Two straps hold the drone's petrol tank down on its cradles. They need something to loop under: that is this part.

Datum is the midpoint between the two cradles. These are upright plywood frames, 6 mm thick, with centres 60 mm fore and aft of it. Each has a notch 72.2 mm wide, open at the top, to which the part is bonded. The straps are 20 mm wide, centred 32 mm fore and aft of the datum, and pass round tank and part together. The tank's underside is 9 mm above the notch floors and must not be touched. A drain hole in the belly lies straight below the datum and should stay open to view.

The full tank weighs 6.5 kg and pulls upward at 1.5 g in a gust. Petrol may spill on it. 60 a year.

Upward pull is 6.5 x 9.81 x 1.5 = 96 N, so 48 N from each strap. A flat plank from cradle to cradle is all that is needed. I laser-cut it from 3 mm plywood, which needs fuel-proof varnish here.

It is 72 mm wide, to fill the notches, and 126 mm long, so its ends cover the full thickness of both cradles for the glue. With 3 mm of plywood in a 9 mm space, about 6 mm stays free under the tank.

A 40 x 36 mm window with 10 mm corners sits in the middle, over the drain. It ends 4 mm short of each strap. It is also the weakest section: the strap load acts 28 mm from the cradle, giving 1,344 N mm on the 32 mm of width that remains, or 28 MPa. Birch plywood takes about twice that along its face grain, which must therefore run from cradle to cradle. Across the grain, 3 mm three-ply takes only about 10 MPa and would break.

CAD program (build123d, mm):

```python
"""Tank tray. A plank from cradle to cradle, which anchors the straps.

x runs across the drone and y forward. The midpoint between the cradles lies at y = -20, the plank's upper face at z = 0.
"""

from build123d import *

TRIM_R = 3  # default corner radius, not used for this part
TRAY = 3
SEAL_W = 6
TANK_CRADLES_Y = (40, -80)
KEEL_W = 72


def rounded(x0, x1, y0, y1, radius=TRIM_R):
    """A window with round corners."""
    face = Face(Wire.make_polygon([(x0, y0), (x1, y0), (x1, y1), (x0, y1)]))
    return face.fillet_2d(radius, face.vertices()) if radius else face


def centred(size, x=0, y=0, radius=TRIM_R, play=0):
    return rounded(x - size[0] / 2 - play, x + size[0] / 2 + play, y - size[1] / 2 - play, y + size[1] / 2 + play, radius + play)


front, rear = TANK_CRADLES_Y
with BuildPart() as plank:
    with BuildSketch():
        add(rounded(-KEEL_W / 2, KEEL_W / 2, rear - SEAL_W / 2, front + SEAL_W / 2, 0))
        add(centred((KEEL_W - 32, 36), 0, (front + rear) / 2, 10), mode=Mode.SUBTRACT)
    extrude(amount=-TRAY)

result = plank.part
```
